A loose pin carries a solenoid's push to a pilot needle, through the middle of the fixed magnetic pole.

With the armature's front face at rest as datum:
- the pole has a 3.5 mm hole from 1.1 to 39.6 mm;
- the needle, 0.6 mm across, has its tip at 57.3 mm;
- at rest there must be 0.4 mm free between pin and needle;
- the armature then moves 0.8 mm, and the pin pushes with 39 N, or 42 N once the pilot seat has worn.

The pin stands in mineral oil at up to 315 bar on all sides, and oil must pass it in the hole. It must not carry flux across the gap between armature and pole. The pin's length bears directly on the valve's lift, so it needs a band of 0.05 mm either way. One length has to suit all valves, 2,000 a year.

The length follows from the stack: 57.3 less 0.4 of free play is 56.9 mm, held to 0.05.

Carbon steel would bridge the working gap magnetically and cling to the armature. Stainless 303 is practically non-magnetic, turns well and doesn't rust on the shelf.

At 3 mm it has 0.25 mm of play a side in its hole, which leaves 2.6 mm2 for oil. Buckling is no concern: as a pin-ended strut it would take over 1 kN, by Johnson's formula with soft bar's yield of 190 MPa. The needle's 0.6 mm tip presses on the end with up to 149 MPa, and even with the pin fully to one side it stays on the flat.

Both ends are alike, faced square with 0.2 mm chamfers, so it can be dropped in either way round. Turning and parting from bar is all it needs.

The part in CadQuery (millimetres):

```python
"""Push pin. Lies loose in the pole. One length suits all valves: the pilot works with any lift from 0.25 to 0.55."""

import cadquery as cq

FLANGE_T = 9
SLEEVE_SHOULDER = 17
LIFT, LASH = 0.4, 0.4  # the push pin stands clear by the lash, so that the cone always seats
TRAVEL = LIFT + LASH
PILOT_WALL = 1.2
CONE_AT = 2
YOKE_DEPTH = 5.2
YOKE_AT = 25.8
PIN_D, PIN_EDGE = 3, 0.2
SHIM_T = 0.3
PILOT_SEAT_X = FLANGE_T + SLEEVE_SHOULDER
CONE_X = PILOT_SEAT_X + PILOT_WALL - CONE_AT
POLE_X = -YOKE_DEPTH - YOKE_AT
SHIM_X = POLE_X - TRAVEL - SHIM_T
PIN_L = CONE_X - LASH - SHIM_X

result = (
    cq.Workplane("XY")
    .circle(PIN_D / 2)
    .extrude(PIN_L)
    .edges("%CIRCLE")
    .chamfer(PIN_EDGE)
)
```
